A 12 kV breaker on a line pole carries three insulating poles on the roof of its sheet-metal box. This part stiffens the roof under one of them.

- The roof is 3 mm stainless 304. Inside, the side walls stand 214 mm apart, and the bends have an inner radius of 4 mm.
- On the pole's axis the roof has a 50 mm hole for the drive, which must stay open.
- Four M10 bolts on an 80 mm square hold the pole and pass through this part.
- The same bolts clamp two bearing brackets underneath. Their flanges cover 104 mm along the box and reach 54 mm to each side of the axis.
- A conductor pulls with 500 N across the box, 524 mm above the roof.
- Other parts hang from the roof from 64 mm beside the axis, along the box.
- Salty coastal air, -25 to +40 °C.
- 4,500 a year.

The conductor's pull makes 500 N x 0.524 m = 262 N m at the pole's foot. On an 80 mm square that is 262 / 0.08 = 3.3 kN on one pair of bolts, too much to leave to a 3 mm roof.

I weld a flat 4 mm plate under it. Even if the two sheets could slide on each other, they would be (27 + 64) / 27 = 3.4 times as stiff as the roof alone.

The plate is 204 mm long across the box, so it leads the load to within 5 mm of each wall. The flat between the bends is 206 mm; a longer plate would ride up on them. Along the box it measures 122 mm, which carries the 104 mm flanges and stays 3 mm clear of what hangs beside it.

It is stainless 304 like the roof, so the weld joins equal metals and needs no paint. The outline, the 50 mm hole and the four 11 mm holes are all cut by laser, without a die.

The part in build123d (millimetres):

```python
"""Roof doubler. Leads the line's pull on a pole out to the walls"""

from build123d import *

def shift(point, du, dv):
    return (point[0] + du, point[1] + dv)


ROOF_HOLE, DOUBLER = 50, (122, 204, 4)
POLE_BOLTS = 80
CLEAR = {3: 3.4, 4: 4.5, 5: 5.5, 6: 6.6, 8: 9, 10: 11, 12: 13}  # clearance holes
CUT = Mode.SUBTRACT


def circles(d, *centres, mode=Mode.ADD):
    with Locations(*centres):
        Circle(d / 2, mode=mode)


def holes(d, *centres):
    circles(d, *centres, mode=CUT)


def square(sides, centre=(0, 0)):
    return [shift(centre, u * sides[0] / 2, v * sides[1] / 2) for u in (-1, 1) for v in (-1, 1)]


with BuildPart() as part:
    with BuildSketch():
        RectangleRounded(*DOUBLER[:2], 8)
        holes(ROOF_HOLE, (0, 0))
        holes(CLEAR[10], *square((POLE_BOLTS, POLE_BOLTS)))
    extrude(amount=DOUBLER[2])

result = part.part
```
